When a driver pushes a plug into a charger's side panel or pulls it out, with 100 N, two braces behind the 2 mm panel each have to lead half of that into the frame. Taking the panel's front face as datum, its back carries two M5 weld studs 70 mm apart with collars 6.5 mm across, and two frame faces, 150.5 mm apart and square to the panel, take M5 screws 18 mm behind the datum and 24 mm above or below the line of the studs; foam seals at the panel's edges reach 6 mm behind the datum. The place is dry, at -25 to +40 °C, one brace in each charger also carries a thin bundle of wires, and 9,000 are needed a year.

Each brace joins a panel to two faces square to it, so a folded sheet does the job: 2 mm 5052-H32, laser cut and left bare in the dry.

A level web stands edge-on to the plug's force. Taken as one load in the middle, 50 N x 150.5 mm / 4 is 1.9 N m. On a web 24 mm deep and 2 mm thick, or 192 mm³, that is at most 10 MPa.

A 132 x 20 mm flange folds one way onto the panel, and two tabs fold the other way onto the frame. The web then lies 12 mm from each row of screws, and the same piece, turned over, works with the studs above or below. The tabs start 8 mm behind the panel's face, which clears the foam by 2 mm.

Holes of 7 mm pass the studs' collars. Two pairs of slots in the web take cable ties.

The model, in build123d:

```python
"""Brace behind a side panel, drawn with the studs below the frame's screws. z = 0 is the level web's upper face, y = 0 the panel's front face, and y runs toward the back. The flange lies on the panel's back, and the tabs on the two frame faces."""

from math import cos, radians, sin
from build123d import *

SHEET = 2  # of the aluminium panels; all sheet is bent on a radius of its thickness
CLEAR = {3: 3.4, 3.5: 3.9, 4: 4.5, 5: 5.5, 6: 6.6, 12: 14}  # clearance holes by thread
POST_X = 76
NUT_SLOT_Y = 134
FASCIA_Y = 152
BRACE_DEPTH, BRACE_FLANGE, BRACE_TAB, BRACE_TAB_IN, BRACE_HOLE = 30, (132, 20), 21, 8, 12
BRACE_STUD_PITCH, BRACE_TIE_PITCH, BRACE_TIE_IN = 70, 50, 20
GEAR_T = 1.5
BRACE_L = 2 * POST_X - GEAR_T
TIE_SLOT = (7, 3)
TIE_BRIDGE = 9
WELD_FLANGE = (6.5, 1)


def pair(pitch, y=0):
    return [(-pitch / 2, y), (pitch / 2, y)]


def polar(r, angle):
    return r * cos(radians(angle)), r * sin(radians(angle))


def edges_at(shape, *heights):
    """Its edges that lie level at one of those heights."""
    return shape.edges().filter_by(lambda edge: any(all(abs((edge @ k).Z - z) < 0.01 for k in (0, 0.5, 1)) for z in heights))


def flange(middle, outward, length, t, tip):
    """Bend and leg on a sheet that lies from z = -t to 0. The bend starts at middle and runs outward (degrees); the leg ends at z = tip."""
    out = Vector(*polar(1, outward))
    centre = t if tip > 0 else -2 * t
    with BuildPart() as solid:
        with BuildSketch(Plane((*middle, 0), x_dir=out, z_dir=out.cross(Vector(0, 0, 1)))):
            with Locations((0, centre)):
                Circle(2 * t)
                Circle(t, mode=Mode.SUBTRACT)
                Rectangle(2 * t, 2 * t, align=(Align.MIN, Align.MAX if tip > 0 else Align.MIN), mode=Mode.INTERSECT)
            with Locations((1.5 * t, (centre + tip) / 2)):
                Rectangle(t, abs(tip - centre))
        extrude(amount=length / 2, both=True)
    return solid.part


def span(x0, x1, y0, y1):
    with BuildSketch() as field:
        with Locations(((x0 + x1) / 2, (y0 + y1) / 2)):
            Rectangle(abs(x1 - x0), abs(y1 - y0))
    return field.sketch


half, (wide, high) = BRACE_L / 2 - 2 * SHEET, BRACE_FLANGE
with BuildPart() as brace:
    with BuildSketch():
        add(span(-wide / 2, wide / 2, 3 * SHEET, BRACE_DEPTH))
        add(span(-half, half, BRACE_TAB_IN, BRACE_DEPTH))
        with Locations(*pair(BRACE_TIE_PITCH, BRACE_TIE_IN)), GridLocations(0, TIE_BRIDGE, 1, 2):
            SlotOverall(*TIE_SLOT, mode=Mode.SUBTRACT)
    extrude(amount=-SHEET)
    add(flange((0, 3 * SHEET), -90, wide, SHEET, -high))
    for x, outward in ((half, 0), (-half, 180)):
        add(flange((x, (BRACE_TAB_IN + BRACE_DEPTH) / 2), outward, BRACE_DEPTH - BRACE_TAB_IN, SHEET, BRACE_TAB))
    fillet(edges_at(brace, BRACE_TAB).filter_by(Axis.X) + edges_at(brace, -high).filter_by(Axis.Y), 3)
    with Locations(*[Location((x, SHEET, -BRACE_HOLE), (90, 0, 0)) for x, _ in pair(BRACE_STUD_PITCH)]):
        Cylinder(WELD_FLANGE[0] / 2 + 0.25, 3 * SHEET, mode=Mode.SUBTRACT)
    with Locations(Location((0, FASCIA_Y - NUT_SLOT_Y, BRACE_HOLE), (0, 90, 0))):
        Cylinder(CLEAR[6] / 2, 2 * POST_X, mode=Mode.SUBTRACT)

result = brace.part
```
